- Finishes the top of a speed knob on a laboratory shaker and shows where the knob points.
- Datum: the knob's top, a plain flat plastic face 27 mm across, square to the axis. Below it the knob widens to 30 mm. Its D-shaped bore, open only from below, sets it on the shaft; the pointer must point to the side where the bore's flat lies.
- The pointer is read against ten marks on the panel, 30 degrees apart, at a radius of about 17 to 19 mm. The knob's top is 10.5 mm above the panel.
- Fingers hold the knob by its side and often touch this part's edge. Turning takes up to 30 N mm.
- It is wiped with detergent or 70% ethanol for years, and the pointer must not wear off. Indoors, 5 to 40 °C.
- 1,500 a year.

A printed line could be rubbed off by years of wiping, so the pointer is a groove cut into metal. It is 1 mm wide and 0.4 mm deep, and runs outward from 4 to 12 mm from the centre. It ends 0.8 mm short of the edge's chamfer, so the rim stays whole.

The cap is a disc of 27 mm, flush with the knob's top, and 2 mm thick. Under the groove 1.6 mm remains. A 0.7 mm chamfer takes the sharp edge away from the fingers.

Its back is plain, for glue over the whole face. Even if all 30 N mm went through the cap, the glue would see only 30 x 13.5 / 52,200 = 0.008 MPa, so pins or screws would add nothing. Being round, the cap must be turned to line up its pointer with the flat of the knob's bore before the glue sets. The flat is hidden from above, so the knob sits on a D-shaped peg with a mark beside it for the pointer.

It is turned from 6061 aluminium bar, the groove is milled, and the surface is anodised against wear and detergent. At 1,500 a year this needs no special tooling.

The part in build123d (millimetres):

```python
"""Knob cap."""

from build123d import *

CAP_D = 27
CAP_T = 2
CAP_EDGE = 0.7
POINTER = (4.5, 11.5, 1, 0.4)  # from, to, width, depth
BELOW = (Align.CENTER, Align.CENTER, Align.MIN)
CUT = Mode.SUBTRACT


def rod(diameter, low, high, at=((0, 0),), mode=Mode.ADD):
    with Locations([(x, y, low) for x, y in at]):
        Cylinder(diameter / 2, high - low, align=BELOW, mode=mode)


start, end, width, depth = POINTER
with BuildPart() as cap:
    rod(CAP_D, 0, CAP_T)
    chamfer(cap.edges().sort_by(Axis.Z)[-1], CAP_EDGE)
    with BuildSketch(Plane.XY.offset(CAP_T)):
        SlotCenterPoint(((start + end) / 2, 0), (end, 0), width)
    extrude(amount=-depth, mode=CUT)

result = cap.part
```
